A faucet's cover plate must keep splashes out of the wall, though tiles are never quite flat. Design the seal between them.

- The plate's back has a channel all round, 2.4 mm wide at its floor, which lies 7.7 mm from the tiles, and 2.7 mm at its mouth.
- The channel's outer wall measures 163.9 x 62.9 mm at the floor, with corners of 3.9 mm radius. Its inner wall is a rib 4 mm high, with corners of 1.5 mm radius.
- The seal must land outside a tile opening of 146 x 46 mm.
- It has to stay in the plate while the fitter handles it.
- The plate is only lightly held at one end, so the seal may push it off with 30 N at most in all.
- Water that gets behind must leave at the bottom centre, where the rim has a slot 4 mm wide.
- It sees water, soap and no pressure. 30,000 a year.

Two jobs are asked of one ring: grip the channel and follow uneven tiles with little force. I give each its own shape and mould both in one piece of EPDM, which stands water and soap.

The bead is 2.9 mm wide in a channel of 2.4 to 2.7 mm, so it holds by its own squeeze. It is 2.4 mm high.

A solid strip squeezed flat against the tiles would push hard on the plate. Instead a lip 1 mm thick rises from the bead, thins to 0.9 mm where it leans 2.5 mm inward, and stands 1 mm beyond the plate's back. The tiles fold it rather than crush it. The push is estimated at 10 N in all, still to be tested. Folded, the lip lands about 2 mm outside the tile opening.

A 4 mm gap at the bottom centre lines up with the slot in the rim.

CAD program (FreeCAD, mm):

```python
"""Plate gasket."""

import FreeCAD as App
import Part
from FreeCAD import Vector

PLATE_W, PLATE_H, PLATE_T = 168, 67, 9.5
PLATE_R = 6
PLATE_WALL = 1.8
RIB_H = 4
GASKET_INSET, GASKET_W, GASKET_H = 1.85, 2.9, 2.4  # the bead in the channel
DRAIN_W = 4
GASKET_PROUD, GASKET_LIP, GASKET_LEAN = 1, 1, 2.5  # a lip, drawn free, that the tiles fold flush
PLATE_FLOOR = PLATE_T - PLATE_WALL
LIP_ROOT = PLATE_FLOOR - RIB_H


def plate_outline(inset, z):
    r = max(PLATE_R - inset, 1)
    x = PLATE_W / 2 - inset - r
    y = PLATE_H / 2 - inset - r
    centres = [(x, y), (-x, y), (-x, -y), (x, -y)]
    arcs = [
        Part.makeCircle(r, Vector(cx, cy, z), Vector(0, 0, 1), 90 * i, 90 * (i + 1))
        for i, (cx, cy) in enumerate(centres)
    ]
    edges = []
    for arc, following in zip(arcs, arcs[1:] + arcs[:1]):
        start = arc.valueAt(arc.LastParameter)
        end = following.valueAt(following.FirstParameter)
        edges += [arc, Part.makeLine(start, end)]
    return Part.Wire(edges)


def plate_block(inset, height):
    """The outline, extruded down from the plate's floor."""
    return Part.Face(plate_outline(inset, PLATE_FLOOR)).extrude(Vector(0, 0, -height))


def gasket_funnel(inset):
    """All that lies inside one face of the gasket's lip."""
    return Part.makeLoft(
        [plate_outline(inset + GASKET_LEAN, -GASKET_PROUD), plate_outline(inset, LIP_ROOT)],
        True,
    )


inner = GASKET_INSET + GASKET_W

# the bead, and the lip's stem
gasket = (
    plate_block(GASKET_INSET, GASKET_H)
    .fuse(plate_block(inner - GASKET_LIP, RIB_H))
    .cut(plate_block(inner, RIB_H))
    .removeSplitter()
)
gasket = gasket.fuse(gasket_funnel(inner - GASKET_LIP).cut(gasket_funnel(inner)))

# the drain
drain = Part.makeBox(
    DRAIN_W, PLATE_H / 2, 2 * PLATE_T, Vector(-DRAIN_W / 2, -PLATE_H * 3 / 4, -PLATE_T)
)

result = gasket.cut(drain)
Part.show(result)
```
